- Job: with an identical twin, clamp a spine tube and carry one leg of a wheeled skid.
- Datum: tube axis along x, z toward the leg. The twin is this part turned 180° about x.
- Tube: 30 mm; a 6 × 12 dowel on z stands 3.5 mm into its wall.
- Leg: 64 mm wide, slides along y on the plane z = 31. Nothing may stand above that plane except bolts and pins.
- Leg bolts: M8, at any of (±18.5, ±60), into self-clinching nuts with a 10.5 mm seat.
- Guide pins: 12 mm, one fixed at (0, 60); the twin's passes with play at (0, −60).
- The next hub stands 65 mm along the tube.
- Load: 500 N along x on one skid, 383 mm from the axis, shared by two hubs 268 mm apart.
- Wet, corrosive sewer. Eight together should weigh under 5 kg. 320 a year.

The skid load makes a couple of 500 × 383/268 = 715 N on each hub, which is little for M8 bolts. Mass decides the material: a half in 6061 weighs about 0.5 kg, in steel 1.4 kg. It is milled from bar. In sewage bare aluminium pits where it touches the stainless tube, leg and screws, so the half is given 20 µm of anodising, with the press-fit pin hole, the dowel hole and the threads plugged. The stainless nuts, guide pin and dowel are pressed in after the bath. The clamp screws go in with thread locker, which holds them against shaking and keeps sewage out of their threads.

Two M8 clearance holes at y = 28 and two M8 threads at y = −28 let one shape serve as both halves, since turning it over the tube brings each hole to a thread. Each half stops 1 mm short of the axis, so the four screws squeeze the tube and not each other. The screw heads sit in counterbores down to z = 15, which puts their tops 8 mm under the sliding leg.

An 88 mm block holds the clamp screws. Beyond it only a 12 mm flange runs on, to 150 mm overall, for the leg bolts and guide pins. The nuts sit in its back, in seats 2 mm deep. One pin hole is 11.97 mm for a press fit, the other 12.2 mm for the twin's pin. The dowel hole is 5.98 mm.

CAD program (CadQuery, mm):

```python
"""Hub half, in 6061: anodised 20 µm, with the press-fit pin hole, the dowel hole and the threads plugged."""

import math
import cadquery as cq

TAP_DRILL = {5: 4.2, 6: 5.0, 8: 6.8}
CLEAR = {5: 5.5, 6: 6.6, 8: 8.5}
PITCH = {4: 0.7, 5: 0.8, 6: 1.0, 8: 1.25}
PLATE = 6
SKID_OFFSET = 34  # each skid's plane lies beside the tube
BOLT_U = 60
BOLT_X = 18.5
HUB_L, HUB_W, HUB_FLANGE, HUB_BOSS = 150, 64, 12, 88
HUB_FACE = SKID_OFFSET - PLATE / 2
HUB_GAP = 1  # from the axis to each half, so that the screws squeeze the tube
HUB_SCREW_U, HUB_SCREW_SEAT, HUB_COUNTERBORE, HUB_THREAD = 28, 15, 14, 18
GUIDE_PRESS, GUIDE_SLIP = 11.97, 12.2  # each pin is pressed into one half, down to a gauge ring, and slips through the other
PEG_L = 12
PEG_PRESS = 5.98
PEG_OUT, PEG_ROOM = 3.5, 0.8  # how far the dowel stands in the tube's wall; how much deeper than the dowel its hole is drilled
NUT_SEAT, NUT_SEAT_DEPTH = 10.5, 2
TUBE_D = 30


def tapped(size, length, tip=140):
    """A blind tapped hole up from z = 0; size: its major diameter; length: its thread's; tip: the angle of the drill's point."""
    r = TAP_DRILL[size] / 2
    depth = length + 3 * PITCH[size]
    points = [
        (0, 0),
        (size / 2, 0),
        (size / 2, length),
        (r, length),
        (r, depth),
        (0, depth + r * math.tan(math.radians(90 - tip / 2))),
    ]
    return cq.Workplane("XZ").polyline(points).close().revolve(360, (0, 0, 0), (0, 1, 0))


HUB_BOLTS = [(x, u) for x in (-BOLT_X, BOLT_X) for u in (-BOLT_U, BOLT_U)]
FLANGE_BACK = HUB_FACE - HUB_FLANGE
HUB_SCREWS = [(x, HUB_SCREW_U) for x in (-BOLT_X, BOLT_X)]
HUB_TAPS = [(x, -u) for x, u in HUB_SCREWS]
PEG_END = TUBE_D / 2 - PEG_OUT  # from the axis
PEG_FLOOR = PEG_END + PEG_L + PEG_ROOM

flange = cq.Workplane("XY").workplane(offset=FLANGE_BACK).rect(HUB_W, HUB_L).extrude(HUB_FLANGE)
boss = cq.Workplane("XY").workplane(offset=HUB_GAP).rect(HUB_W, HUB_BOSS).extrude(HUB_FACE - HUB_GAP)
tube = cq.Workplane("YZ").circle(TUBE_D / 2).extrude(HUB_W, both=True)

hub = (
    flange.union(boss)
    .cut(tube)
    .copyWorkplane(cq.Workplane("XY", origin=(0, 0, HUB_FACE)))
    .pushPoints(HUB_BOLTS)
    .hole(CLEAR[8])
    .pushPoints([(0, BOLT_U)])
    .hole(GUIDE_PRESS)
    .pushPoints([(0, -BOLT_U)])
    .hole(GUIDE_SLIP)
    .pushPoints(HUB_SCREWS)
    .cboreHole(CLEAR[8], HUB_COUNTERBORE, HUB_FACE - HUB_SCREW_SEAT)
)

tap = tapped(8, HUB_THREAD)
for x, u in HUB_TAPS:
    hub = hub.cut(tap.translate((x, u, HUB_GAP)))

peg_hole = cq.Workplane("XY").circle(PEG_PRESS / 2).extrude(PEG_FLOOR)
nut_seats = (
    cq.Workplane("XY", origin=(0, 0, FLANGE_BACK))
    .pushPoints(HUB_BOLTS)
    .circle(NUT_SEAT / 2)
    .extrude(NUT_SEAT_DEPTH)
)

result = hub.cut(peg_hole).cut(nut_seats)
```
